- Stiffens a welded corner in a drone's wheel leg, where a thin brace meets the rear strut.
- Datum: the inner corner between the two tubes' surfaces, above the brace.
- Strut: 9 mm tube. Brace: 6 mm tube. The angle between them is 110 degrees, and both axes lie in the gusset's plane.
- The weld between the tubes fills the corner for about 1 mm.
- Load: at touchdown the strut bends sideways with about 20 N m here. Wheel drag in grass also racks the corner fore and aft, in the gusset's plane, many times over.
- The leg is hardened after welding, then plated and painted.
- One per leg, port and starboard: 400 a year.

Racking works on the corner's weld, so I put a web across it that moves the change of section out along both tubes. It is cut by laser from 2 mm sheet of 42CrMo4, which hardens together with a leg of the same steel.

Each flank ends 12 mm from the corner. The free edge is an arc that leaves both flanks parallel to the tubes, so the web's stiffness fades towards its ends. The flanks end in toes 1.5 mm high; a feather edge would burn away in welding.

The point is clipped 1 mm from the corner, which lets the web sit down over the bead between the tubes.

The outline is symmetrical about the corner's bisector and flat on both faces. One blank therefore fits port and starboard legs, either way up. It can still be mistaken for the gusset at the brace's front end, which differs only in its angle, 97 degrees. In this corner that one's toes would stand about 1.3 mm off both tubes, so the two are kept in separate marked boxes, and the welder sees that both flanks lie on the tubes before tacking. Tumbling takes off the laser's burr.

The model, in CadQuery:

```python
"""Rear brace gusset."""

import math
import cadquery as cq

PORT = 1
AXLE_Y = 263
AXLE_Z = -336
GEAR_Y = 290
GEAR_Z = -98
GEAR_TILT = 7
LEG_PLATE_T = 4
STRUT_X = 92
STRUT_YS = (-62, 48)
FOOT_X, FORK_UP, BRACE_Z = 170, 20, -173
GUSSET_T, GUSSET_TOE, GUSSET_LS = 2, 1.5, {"fork": 45, "front": 12, "rear": 12}  # blends in the fork and over both ends of the brace


def sin(angle):
    return math.sin(math.radians(angle))


def cos(angle):
    return math.cos(math.radians(angle))


def spot(place, x=0, y=0, z=0):
    return cq.Vector((place * cq.Location((x, y, z))).toTuple()[0])


GEAR = cq.Location((0, GEAR_Y, GEAR_Z), (1, 0, 0), -GEAR_TILT)


def leg_points(side):
    """The struts' tops, the foot, the fork, and the ends of the brace."""
    front, rear = (spot(GEAR, side * STRUT_X, y, -LEG_PLATE_T) for y in STRUT_YS)
    foot = cq.Vector(side * FOOT_X, AXLE_Y, AXLE_Z)
    fork = foot + (front - foot).normalized() * FORK_UP
    brace = [a + (b - a) * ((BRACE_Z - a.z) / (b.z - a.z)) for a, b in ((front, foot), (rear, fork))]
    return front, rear, foot, fork, *brace


def gusset_angle(side, name):
    """The angle between the two tubes that a gusset joins."""
    front, rear, _, fork, brace_front, brace_rear = leg_points(side)
    node, one, other = {
        "fork": (fork, front, rear),
        "front": (brace_front, front, brace_rear),
        "rear": (brace_rear, rear, brace_front),
    }[name]
    return math.degrees((one - node).getAngle(other - node))


name = "rear"

half, length = gusset_angle(PORT, name) / 2, GUSSET_LS[name]
flank, inward = cq.Vector(cos(half), sin(half)), cq.Vector(sin(half), -cos(half))
side = [flank * (GUSSET_TOE / sin(half)), flank * length, flank * length + inward * GUSSET_TOE]
other = [cq.Vector(point.x, -point.y) for point in side]

# the free edge is an arc that leaves both toes parallel to the tubes
radius = side[-1].y / cos(half)
arc_middle = (side[-1].x + radius * sin(half) - radius, 0)

result = (
    cq.Workplane("XY")
    .polyline([point.toTuple()[:2] for point in (*reversed(other), *side)])
    .threePointArc(arc_middle, other[-1].toTuple()[:2])
    .close()
    .extrude(GUSSET_T)
)
```
